Wanted: 1,500 fingers a year for a robot gripper that takes plastic mouldings from a die. All positions are from the hinge axis, finger open; the tip closes rearward through 25°.

- Hinge: 3 mm dowel through two cheeks 20.2 apart.
- Drive: a 2.5 × 18 dowel, 8.35 ahead and 0.75 above, pushed down 3.6 by a tongue 7.4 thick. The tongue reaches from 11.9 to 3 ahead, and its end drops from 1.8 to 5.4 below. Its lowest part stops 5 ahead.
- Closed stop: a flat roof 5 above, usable from 1.8 to 4 behind.
- Front wall 14.5 ahead; open below and to the rear.

The gripping point lies about 29 below. The gripping face leans 15° forward when open, must hold bare mouldings and take a pegged soft pad. Keep it light, because it is stopped hard when no part is there.

Worst loads: 3.9 N m about the hinge into the closed stop, and 100 N at the tip in any sideways direction.

Low mass and a hard stop suit 6061-T6, milled from solid and hard anodised because pins and cheeks rub on it.

The heel is a fork 20 mm wide, 0.1 mm clear of each cheek, with a 7.6 mm gap for the tongue and a lead-in at the front. The heel's top is 4.5 mm above the hinge, which leaves about 2.5 mm of metal over the drive pin's hole.

Each prong ends in a land that lies flat on the roof when closed, starting 2.3 mm behind the hinge. The two have about 12 mm² and carry 1.4 kN, or 111 MPa. On so short an arm their place sets the swing, so they are held to ±0.03 mm from the hinge hole.

Below, the finger is a wedge with a 12 mm wide pocket that saves mass. The web is 4.5 mm thick; even without its side ribs the tip load bends it with under 70 MPa. Thirty shallow grooves and a hook grip bare parts, and two 2.5 mm holes take the pad's pegs.

CAD program (CadQuery, mm):

```python
"""Finger."""

from math import cos, radians, sin, tan
import cadquery as cq

SWING = 25
STROKE = 3.6
HINGE_Z = -19
EDGE = 0.3
PIN_RUN_D = 3.07  # reamed; the hard coat closes it to 3.04
PIN_SINK_D = 3.7
DRIVE_PIN_D = 2.5
DRIVE_RUN_D, DRIVE_SINK_D = 2.57, 3.2  # reamed; the hard coat closes it to 2.54
DEPTH = 22
HEAD_Z = -23.5
CAVITY_W = 20.2
CAVITY_Z = -14
SIDE_PLAY = 0.2
FINGER_W = CAVITY_W - SIDE_PLAY
WEDGE = 15
FINGER_L, GRIP_OFFSET = 29.8, 4.5  # along the gripping face, and out to it
FACE_Y = -9  # the pocketed face
ROOT_R = 3.2  # a little over the 6 mm cutter's radius
TIP_R = 1.5
LIP_L, LIP_R = 2.5, 0.6  # the small hook at the tip, parallel to the pocketed face
HEEL_BOTTOM = HEAD_Z - HINGE_Z
HEEL_FRONT, HEEL_TOP, HEEL_R = -12.7, 4.5, 4
DRIVE_UP = HEEL_TOP - 1.5 * DRIVE_PIN_D  # drive pin above the hinge, 1.5 diameters from the heel's edge
DRIVE_ARM = (STROKE - DRIVE_UP * (1 - cos(radians(SWING)))) / sin(radians(SWING))  # and ahead of the hinge
STOP_UP = CAVITY_Z - HINGE_Z  # closed, a land on each prong lies flat on the cavity's roof
STOP_FROM, STOP_R = 2.3, 0.4  # where that land begins behind the hinge; it rounds into the gripping face
STOP_TO = (GRIP_OFFSET - STOP_UP * sin(radians(SWING - WEDGE))) / cos(radians(SWING - WEDGE))
FORK_W, FORK_FLOOR = 7.6, -3.7
FORK_LEAD, FORK_LEAD_ANGLE, FORK_LEAD_Z = 0.5, 30, -2.5  # lead-in for the tongue, and its lower end
POCKET_W, POCKET_R, POCKET_START, WEB = 12, 4, 8, 4.5
POCKET_BLEND, POCKET_EDGE = 0.5, 0.2  # round its floor, and on its rim
PAD_HOLE_D, PAD_PITCH, PAD_AT, PAD_DEPTH = 2.5, 12, 21.5, 6.6
TOOTH_START, TOOTH_PITCH, TOOTH_COUNT, TOOTH_DEPTH, TOOTH_ANGLE = 4.75, 0.75, 30, 0.4, 60  # serration across the gripping face, tooth form


def on_finger(along, out):
    """(y, z) of a place on the finger: along its gripping face toward the tip, and out through that face."""
    s, c = sin(radians(WEDGE)), cos(radians(WEDGE))
    return out * c - along * s, -out * s - along * c


def on_stop(behind):
    """(y, z) of the place on the open finger that closes on the roof so far behind the hinge."""
    s, c = sin(radians(SWING)), cos(radians(SWING))
    return behind * c + STOP_UP * s, STOP_UP * c - behind * s


def finger_corners():
    """The finger's side view as (y, z, radius): stop, heel, pocketed face, tip, hook, gripping face."""
    s, c = sin(radians(WEDGE)), cos(radians(WEDGE))
    return [
        (*on_stop(STOP_TO), STOP_R),
        (*on_stop(STOP_FROM), 0),
        (0, HEEL_TOP, 0),
        (HEEL_FRONT, HEEL_TOP, HEEL_R),
        (HEEL_FRONT, HEEL_BOTTOM, 0),
        (FACE_Y, HEEL_BOTTOM, ROOT_R),
        (*on_finger(FINGER_L, (FACE_Y + FINGER_L * s) / c), TIP_R),
        (*on_finger(FINGER_L, GRIP_OFFSET + LIP_L * s / c), LIP_R),
        (*on_finger(FINGER_L - LIP_L, GRIP_OFFSET), ROOT_R),
    ]


side = FINGER_W / 2
# The gripping face: x across the finger, y toward the tip, z out of the face
grip = cq.Plane(origin=(0, *on_finger(0, GRIP_OFFSET)), xDir=(1, 0, 0), normal=(0, *on_finger(0, 1)))

corners = finger_corners()
finger = (
    cq.Workplane("YZ", origin=(-side, 0, 0))
    .polyline([corner[:2] for corner in corners])
    .close()
    .extrude(FINGER_W)
)
for y, z, radius in corners:
    if radius:
        finger = finger.edges(cq.selectors.NearestToPointSelector((0, y, z))).fillet(radius)
finger = finger.faces("|X").edges().chamfer(EDGE)

# Pocket, parallel to the gripping face, running out at the tip; its floor is blended and its rim broken
pocket = (
    cq.Workplane(grip)
    .workplane(offset=-WEB)
    .center(0, POCKET_START + FINGER_L / 2)
    .rect(POCKET_W, FINGER_L)
    .extrude(HEEL_FRONT)
    .edges(cq.selectors.ParallelDirSelector(grip.zDir))
    .fillet(POCKET_R)
    .faces(cq.selectors.DirectionMinMaxSelector(grip.zDir))
    .edges()
    .fillet(POCKET_BLEND)
)
skin = finger.val().Shells()[0]


def on_rim(edge):
    """Whether an edge lies on the finger's outer skin, within the pocket's width."""
    middle = cq.Vertex.makeVertex(*edge.positionAt(0.5).toTuple())
    within = all(abs(v.X) < POCKET_W / 2 + EDGE for v in edge.Vertices())
    return within and skin.distance(middle) < 1e-3


finger = finger.cut(pocket).edges().filter(on_rim).chamfer(POCKET_EDGE)

# Hinge and drive pin holes
for y, z, d, sink_d in ((0, 0, PIN_RUN_D, PIN_SINK_D), (-DRIVE_ARM, DRIVE_UP, DRIVE_RUN_D, DRIVE_SINK_D)):
    for way in (1, -1):
        face = cq.Plane(origin=(way * side, y, z), xDir=(0, 1, 0), normal=(way, 0, 0))
        finger = (
            finger.copyWorkplane(cq.Workplane(face))
            .pushPoints([(0, 0)])
            .cskHole(d, sink_d, 90, side)
        )

# Fork for the piston's tongue, with a lead-in at the front
fork = (
    cq.Workplane("XY", origin=(0, 0, FORK_FLOOR))
    .rect(FORK_W, 2 * DEPTH)
    .extrude(HEEL_TOP - FORK_FLOOR)
)
lead_front = FORK_W / 2 + FORK_LEAD
lead_back = lead_front - HEEL_R * tan(radians(FORK_LEAD_ANGLE))
lead = (
    cq.Workplane("XY", origin=(0, HEEL_FRONT, FORK_LEAD_Z))
    .polyline([(-lead_front, 0), (lead_front, 0), (lead_back, HEEL_R), (-lead_back, HEEL_R)])
    .close()
    .extrude(HEEL_TOP - FORK_LEAD_Z)
)
finger = finger.cut(fork).cut(lead)

# Serration
half_gap = TOOTH_DEPTH * tan(radians(TOOTH_ANGLE / 2))
teeth = cq.Workplane(
    cq.Plane(origin=(-side, *on_finger(0, GRIP_OFFSET)), xDir=grip.yDir, normal=grip.xDir)
)
for k in range(TOOTH_COUNT):
    at = TOOTH_START + k * TOOTH_PITCH
    teeth = teeth.polyline([(at - half_gap, 0), (at, -TOOTH_DEPTH), (at + half_gap, 0)]).close()
finger = finger.cut(teeth.extrude(FINGER_W))

# Pad holes, which break into the pocket's walls
pad_holes = (
    cq.Workplane(grip)
    .pushPoints([(-PAD_PITCH / 2, PAD_AT), (PAD_PITCH / 2, PAD_AT)])
    .circle(PAD_HOLE_D / 2)
    .extrude(-PAD_DEPTH)
)
finger = finger.cut(pad_holes)

result = finger
```
